- Sloping member in the stand of a palletizing robot. It joins an upright leg to a level top beam.
- Datum: floor level and the stand's middle. The leg's axis is 795 mm out and ends 1,188 mm up. The beam's axis is 1,502 mm up and ends 481 mm out.
- Leg and beam are 140 mm square outside with 12 mm corners. Both are already cut at 22.5° where this piece meets them.
- Load at the upper end: up to 25 kN downward, changing with every swing of the robot.
- Indoors, on a factory floor.
- 2,400 a year.

The two axis ends lie 314 mm apart both ways, so the piece runs at 45° and is 444 mm long on its axis. I saw it from square box section with the same 140 mm outside as its neighbours and mitre both ends at 22.5°. The outlines then meet all round and can be welded along the whole joint, with no gusset or end plate. As sawn, the long side is 502 mm, the short one 386 mm.

The wall is 10 mm, and the welds set it. If the 25 kN acts with the full 314 mm offset, it bends the tube with 7.9 kN m; on the 130 cm³ or so of a 6 mm wall that would be 60 MPa. S355 carries this easily as a steady load, but the welds at the two ends would miss. A butt weld made from one side in a box section under 8 mm thick endures a stress range of about 41 MPa, and a swing can bring nearly the whole 60. With 10 mm the tube has 202 cm³ and the bending stress is 39 MPa, against about 52 for a weld in that thickness. I order the tube hot-finished with 12 mm corners, because cold-formed tube with this wall has corners of 20 mm or more.

I ask the designers of leg and beam to go from 6 to 10 mm too, in the same tube, and to bevel the ends that meet this piece as I do mine. Their outside sizes stay. Welded to a 6 mm wall, this piece would gain nothing.

After the two saw cuts, each end gets a 30° bevel round the outside, which leaves about 1 mm of the sawn face along the inside. With the same bevel on leg and beam this makes a 60° groove, so that the weld goes right through the wall.

The model, in FreeCAD:

```python
"""Portal slope, drawn upright: z runs along its axis from the joint with the leg, and the long side, on +x, faces up and outward in the stand."""

import math
import FreeCAD as App
import Part
from FreeCAD import Vector

TUBE, TUBE_WALL, TUBE_R = 140, 10, 12  # leg and beam need the same wall
BEVEL, ROOT_FACE = 30, 1  # for the welds: degrees off the sawn face, and the width of that face that stays along the inside
PORTAL_W = 1730
PORTAL_TOP_W = 1020
SLOPE_RUN = (PORTAL_W - PORTAL_TOP_W) / 2
MITRE = 22.5
MITRE_LOSS = TUBE / 2 * math.tan(math.radians(MITRE))
SLOPE_L = SLOPE_RUN * math.sqrt(2) - 2 * MITRE_LOSS
length = SLOPE_L
start = -MITRE
end = MITRE
size = (TUBE, TUBE)
wall = TUBE_WALL
radius = TUBE_R

X, Y, Z = Vector(1, 0, 0), Vector(0, 1, 0), Vector(0, 0, 1)


def rounded_bar(x, y, r):
    """Bar along z with rounded corners, a tube's width too long at each end."""
    height = length + 2 * TUBE
    bar = Part.makeBox(x, y, height, Vector(-x / 2, -y / 2, -TUBE))
    upright = [e for e in bar.Edges if abs(e.BoundBox.ZLength - height) < 0.01]
    return bar.makeFillet(r, upright)


corner = radius - wall
tube = rounded_bar(size[0], size[1], radius).cut(rounded_bar(size[0] - 2 * wall, size[1] - 2 * wall, corner))

# blocks of waste below and above a sawn face
block = 4 * TUBE
below = Part.makeBox(block, block, block, Vector(-block / 2, -block / 2, -block))
above = Part.makeBox(block, block, block, Vector(-block / 2, -block / 2, 0))

flat_x, flat_y = (size[0] / 2 - wall) / math.cos(math.radians(MITRE)) - corner, size[1] / 2 - wall - corner  # half the inside's straight sides, on the sawn face
bottom = App.Placement(Vector(0, 0, 0), App.Rotation(Y, -start))
top = App.Placement(Vector(0, 0, length), App.Rotation(Y, -end))
for mitre, tilt, waste in ((bottom, -BEVEL, below), (top, BEVEL, above)):
    tube = tube.cut(waste.transformed(mitre.toMatrix()))
    for turn in range(0, 360, 45):  # the bevel runs along the four sides and across the four corners
        angle = math.radians(turn)
        root = abs(math.cos(angle)) * flat_x + abs(math.sin(angle)) * flat_y + corner + ROOT_FACE
        around = App.Placement(Vector(0, 0, 0), App.Rotation(Z, turn))
        bevel = App.Placement(X * root, App.Rotation(Y, tilt))
        tube = tube.cut(waste.transformed((mitre * around * bevel).toMatrix()))

result = tube
Part.show(result)
```
